Behind the rail that carries a pair of pallet forks, we need a beam to bring the load to three ribs. The rail is 20 mm thick and 69 mm high; its back face is our datum, and its top edge stands 70 mm above the ribs' tops. The ribs are at the centre and 267 mm each side. A cross plate stands 50 mm behind the datum. A 60 mm spear sleeve crosses at the centre, its underside 40 mm above the ribs' tops, and should lie on the beam. End plates 1,130 mm apart close the frame.

Each fork, up to 505 mm out, pulls 6 kN forward and 4.4 kN down at the rail's top edge. Every kilogram costs the loader lift. The welded frame is coated, baked and left outdoors. Quantity: 2,000 a year.

The neighbours leave a space 50 mm deep and 40 mm high, so the choice is what to fill it with. Solid bar would weigh 17.7 kg. A 50 × 40 × 4 mm S355 box tube weighs 5.6 kg, and its closed section resists the twist from forks that pull above it.

From the forward pull the moment at the outer rib's face is 6 kN × 232 mm = 1.4 kNm. Tube and rail welded together have about 15,800 mm³ at the tube's back, which gives some 90 MPa even without the cross plate's help.

The tube is sawn square to 1,130 mm. The end plates seal it, so a 6 mm hole through the underside, 500 mm from the centre, lets hot air out during welding and baking. Facing down, it does not collect rain.

The model, in CadQuery:

```python
"""Upper beam. The origin is its middle: the rail's back face is at y = -25, the ribs' tops at z = -20."""

import cadquery as cq

SPAN = 1130  # between the end plates
BEAM_W = 50
UPPER_BEAM_H = 40
UPPER_BEAM_WALL = 4
UPPER_BEAM_R = 6
VENT_D = 6
DRAIN_X = 500

bore = (
    cq.Workplane("XY")
    .box(SPAN, BEAM_W - 2 * UPPER_BEAM_WALL, UPPER_BEAM_H - 2 * UPPER_BEAM_WALL)
    .edges("|X")
    .fillet(UPPER_BEAM_R - UPPER_BEAM_WALL)
)

drain = (
    cq.Workplane("XY", origin=(DRAIN_X, 0, -UPPER_BEAM_H / 2))
    .circle(VENT_D / 2)
    .extrude(UPPER_BEAM_WALL)
)

beam = (
    cq.Workplane("XY")
    .box(SPAN, BEAM_W, UPPER_BEAM_H)
    .edges("|X")
    .fillet(UPPER_BEAM_R)
    .cut(bore)
    .cut(drain)
)

result = beam
```
